Please design the stop that catches a robot's wheel arm when the robot is lifted. It lies on a steel plate, round a hexagonal rod 10 mm across flats.

Measure from the rod's axis and the plate's top. The arm pivots 105 mm ahead and 24 mm up; its wheel is 150 mm behind the pivot. The arm's flat underside is 6.7 mm below the pivot, 32 mm wide, with a slot of 23 x 16 mm round the rod, the long way fore and aft. The wheel must be free to sink 12 mm from the level position, but the arm must never strike the plate.

The plate is cut away 15 mm behind the rod's axis and 13 mm outboard of it. The arm rests on the stop with about 220 N. Expect some oil and dust. Yearly need: 600.

The arm arrives tilted by about 5.5°, so its underside slopes 2.3 mm across a 24 mm stop. A hard pad would be hit on one edge. Rubber gives way until more of it bears, and quietens the blow. NBR stands the oil.

A plain ring is enough, die-cut from self-adhesive sheet. The 12 mm bore passes the rod's 11.5 mm corners. The outside is 24 mm: wide enough to reach past the arm's 16 mm slot on both sides, and still 1 mm inside the plate's nearest cut-out.

Thickness sets the travel. At 6 mm the arm touches after 5.5°, when the wheel has sunk 150 × sin 5.5° = 14 mm. That leaves 2 mm beyond the 12 mm asked for, and the full 6 mm of rubber between arm and plate.

CAD program (build123d, mm):

```python
"""Droop buffer."""

from build123d import *

BUFFER_D, BUFFER_BORE, BUFFER_T = 24, 12, 6


def pierced(outline, thickness, holes):
    """A flat piece on z = 0 with round holes: (diameter, places) each."""
    with BuildPart() as plate:
        with BuildSketch():
            add(outline)
            for d, places in holes:
                with Locations(*places):
                    Circle(d / 2, mode=Mode.SUBTRACT)
        extrude(amount=thickness)
    return plate.part


def disc(r):
    with BuildSketch() as outline:
        Circle(r)
    return outline.sketch


outside = BUFFER_D
bore = BUFFER_BORE
thickness = BUFFER_T

result = pierced(disc(outside / 2), thickness, [(bore, [(0, 0)])])
```
